In the tap changer of an oil-filled transformer, a hand-turned shaft moves a toothed rack along under the cover. Please design the gear between them.

- One step of the knob is 60 degrees and must move the rack 18.85 mm. There are five positions, so the shaft turns 120 degrees each way from the middle.
- The rack is laminate, 20 high, with module 2 teeth at 20 degrees. Its pitch line passes 18 from the shaft's axis.
- The shaft is stainless steel, 11.94 across. Measured from the rack's mid-height, it ends 8 below, and a collar 15.8 across begins 20 above.

The rack needs up to 40 N. It is moved a few times in 25 years, by hand, with the supply off, in oil at up to 100 °C. The shaft is earthed and the rack carries live contacts, so keep earthed metal out of the mesh. Production is 400 a year.

The ratio settles the gear: 18.85 mm in a sixth of a turn means a pitch circle of 6 x 18.85 / π = 36. At module 2 that is 18 teeth, so each step is exactly three teeth. Eighteen is also just enough to avoid undercut at 20 degrees.

I choose phenolic laminate. The earthed metal then stays within the hub's radius and does not reach the tooth tips, 20 mm out. The blank is turned and bored in one chucking and the teeth are hobbed on that bore, so they run true.

The teeth are 16 wide, inside the rack's 20. Under 40 N the root sees about 40 / (16 x 2 x 0.31) = 4 MPa, which is little for laminate. They are cut 0.2 mm thin, for backlash.

A hub 25 across rises 12 above the teeth and ends at the shaft's collar. A 4 mm cross hole through it takes a pin for the torque of 40 x 18 = 720 N mm. In the hub, the pin weakens no tooth.

The model, in CadQuery:

```python
"""Pinion."""

from math import acos, cos, pi, radians, sin, tan
import cadquery as cq

SPRING_PIN_D = 4
SHAFT_D = 12
MODULE, TEETH, BACKLASH, PINION_W, HUB_D, HUB_H = 2, 18, 0.2, 16, 25, 12
PITCH_R = MODULE * TEETH / 2

base, root, tip = PITCH_R * cos(radians(20)), PITCH_R - 1.25 * MODULE, PITCH_R + MODULE


def flank(radius, side):
    involute = [tan(a) - a for a in (radians(20), acos(min(1, base / radius)))]
    angle = (pi * MODULE / 2 - BACKLASH) / (2 * PITCH_R) + involute[0] - involute[1]
    return radius * cos(angle), side * radius * sin(angle)


tooth = (
    cq.Workplane("XY")
    .moveTo(*flank(root - 1, -1))
    .lineTo(*flank(base, -1))
    .spline([flank(base + (tip - base) * k / 4, -1) for k in range(1, 5)], includeCurrent=True)
    .threePointArc((tip, 0), flank(tip, 1))
    .spline([flank(base + (tip - base) * k / 4, 1) for k in range(3, -1, -1)], includeCurrent=True)
    .lineTo(*flank(root - 1, 1))
    .close()
    .extrude(PINION_W / 2, both=True)
)

part = cq.Workplane("XY").circle(root).extrude(PINION_W / 2, both=True)
for i in range(TEETH):
    part = part.union(tooth.rotate((0, 0, 0), (0, 0, 1), 360 * i / TEETH))

hub = cq.Workplane("XY").circle(HUB_D / 2).extrude(PINION_W / 2 + HUB_H)
part = part.union(hub).faces(">Z").workplane().hole(SHAFT_D)

spring_pin = (
    cq.Workplane("XZ")
    .center(0, (PINION_W + HUB_H) / 2)
    .circle(SPRING_PIN_D / 2)
    .extrude(HUB_D, both=True)
)

result = part.cut(spring_pin)
```
